The roof of a camera quadcopter carries its battery on top and closes the body. Sizes are in mm from the craft's centre, x forward.

- Below it stand M3 posts at (51.75, ±18), (-7.75, ±18) and (-60.7, ±9.7).
- Nose cheeks below, and an action camera mount above, share M3 screws at (81.5, ±13.75) and (98, ±13.75).
- The battery lies on a pad from x = -54 to 55.5. Nothing may stand up under it or beside it.
- Two 20 mm straps go round plate and battery at about x = 20 and x = -28. Side panels stand beside them, 18 to 20 from the centreline.
- Two 4 mm battery leads rise between x = 54 and 73.
- In a hard pull-out a strap can pull with 20 N.
- 2,000 a year, low in mass and price.

A flat sheet does the whole job, so this is routed phenolic laminate, 2 mm thick. The hardest case is a 20 N strap pull midway between posts 59.5 mm apart: 20 x 59.5 / 4 = 298 N mm. The plate is 31 mm wide there, less two 4 mm slots, which gives about 19 MPa. The laminate bears several times that.

Its outline follows the straps. It is 44.6 mm wide over the four outer posts, but narrows to 31 to 32 mm at the straps, which leaves 2 mm or more beside the plate inside the panels.

The six post holes are countersunk to 6.8 mm, so the screw heads lie flush beside the battery. The four holes at the nose stay plain, since the camera mount covers them. A window with slanted ends passes the two leads, and four slots under the pad take out mass.

The model, in FreeCAD:

```python
"""Top plate."""

import math

import FreeCAD as App
import Part
from FreeCAD import Vector

TOP_T = 2
M3_HOLE = 3.3
M3_SINK = 6.8
PLATE_R = 1.5
STACK_X = 22
POST_DX, POST_Y = 29.75, 18
TAIL_POST = (-60.7, 9.7)
CHEEK_Y, CHEEK_T = 11, 5.5
CHEEK_SCREW_Y = CHEEK_Y + CHEEK_T / 2
CHEEK_TOP_X = (81.5, 98)


def pairs(points):
    """Each point, and its twin on the right side."""
    return [(x, side * y) for x, y in points for side in (1, -1)]


POSTS = pairs([(STACK_X + POST_DX, POST_Y), (STACK_X - POST_DX, POST_Y)])
TAIL_POSTS = pairs([TAIL_POST])
MOUNT_SCREWS = pairs([(x, CHEEK_SCREW_Y) for x in CHEEK_TOP_X])
TOP_HALF = [(99, 4), (101.7, 8), (101.7, 17), (71, 17), (60, 18), (54, 22.3), (48, 22.3), (39, 15.5), (2, 15.5), (-4.5, 22.3), (-11, 22.3), (-16, 16), (-50, 15.5), (-55, 14), (-64, 14.2), (-66, 10), (-64, 5.5), (-58, 4), (-55, 0)]
LEAD_WINDOW = [(54, 0), (57, 7.5), (69, 7), (73, 0)]
TOP_SLOTS, TOP_SLOT_Y, TOP_SLOT_W = [(-47, -17), (3, 38)], 6, 4


def whole(half):
    """A symmetric outline from its left half."""
    return half + [(x, -y) for x, y in reversed(half) if y]


def shape(points, radius):
    """A face through the points, with its corners rounded."""
    corners = [Vector(x, y, 0) for x, y in points]
    arcs = []
    for i, corner in enumerate(corners):
        to_last = (corners[i - 1] - corner).normalize()
        to_next = (corners[(i + 1) % len(corners)] - corner).normalize()
        inward = (to_last + to_next).normalize()
        half_angle = to_last.getAngle(to_next) / 2
        setback = radius / math.tan(half_angle)
        arcs.append((
            corner + to_last * setback,
            corner + inward * (radius / math.sin(half_angle) - radius),
            corner + to_next * setback,
        ))
    edges = []
    for i, (start, middle, end) in enumerate(arcs):
        edges.append(Part.Arc(start, middle, end).toShape())
        edges.append(Part.LineSegment(end, arcs[(i + 1) % len(arcs)][0]).toShape())
    return Part.Face(Part.Wire(edges))


def slot(start, end, y, width):
    """A face with round ends, from start to end along x."""
    r = width / 2
    a, b = start + r, end - r
    return Part.Face(Part.Wire([
        Part.LineSegment(Vector(a, y - r, 0), Vector(b, y - r, 0)).toShape(),
        Part.Arc(Vector(b, y - r, 0), Vector(end, y, 0), Vector(b, y + r, 0)).toShape(),
        Part.LineSegment(Vector(b, y + r, 0), Vector(a, y + r, 0)).toShape(),
        Part.Arc(Vector(a, y + r, 0), Vector(start, y, 0), Vector(a, y - r, 0)).toShape(),
    ]))


up = Vector(0, 0, TOP_T)
plate = shape(whole(TOP_HALF), PLATE_R).extrude(up)

cuts = [shape(whole(LEAD_WINDOW), PLATE_R).extrude(up)]
for start, end in TOP_SLOTS:
    for side in (1, -1):
        cuts.append(slot(start, end, side * TOP_SLOT_Y, TOP_SLOT_W).extrude(up))
for x, y in POSTS + TAIL_POSTS + MOUNT_SCREWS:
    cuts.append(Part.makeCylinder(M3_HOLE / 2, TOP_T, Vector(x, y, 0)))
plate = plate.cut(cuts)

# 90 degree countersinks, open at the top
sink_depth = (M3_SINK - M3_HOLE) / 2
sinks = [
    Part.makeCone(M3_HOLE / 2, M3_SINK / 2, sink_depth, Vector(x, y, TOP_T - sink_depth))
    for x, y in POSTS + TAIL_POSTS
]
result = plate.cut(sinks).removeSplitter()
Part.show(result)
```
